- Rating plate for a small servo motor: type, ratings and serial number, readable for the motor's life.
- Goes on the painted aluminium top of the housing, a flat strip 33 mm wide and 94 mm long.
- The surface reaches about 95 °C in service and gets splashed with coolant and wiped with oily rags.
- No mechanical load. It is applied by hand after the final test.
- Quantity: 12,000 a year.

Heat and coolant rule out paper. Polyester film keeps its size at 95 °C and stands up to oil, and a self-adhesive sheet needs no holes in a sealed housing.

The label is 35 x 21 mm. On a strip 33 mm wide that leaves 6 mm at each side when it lies lengthwise, so hand placement can be a little off without an edge hanging over the housing's rounded corner. At 0.15 mm thick, little of its edge stands up to catch a rag.

Corners are rounded to 2.5 mm, because a square corner is where peeling starts. The outline is a single closed cut, so a simple steel-rule die makes it.

CAD program (FreeCAD, mm):

```python
"""Label."""

import FreeCAD as App
import Part
from FreeCAD import Vector

LABEL_L = 35
LABEL_W = 21
LABEL_R = 2.5
LABEL_T = 0.15

label = Part.makeBox(LABEL_L, LABEL_W, LABEL_T, Vector(-LABEL_L / 2, -LABEL_W / 2, 0))
corners = [
    e
    for e in label.Edges
    if abs(e.Vertexes[0].Z - e.Vertexes[-1].Z) > LABEL_T / 2
]
label = label.makeFillet(LABEL_R, corners)

result = label
Part.show(result)
```
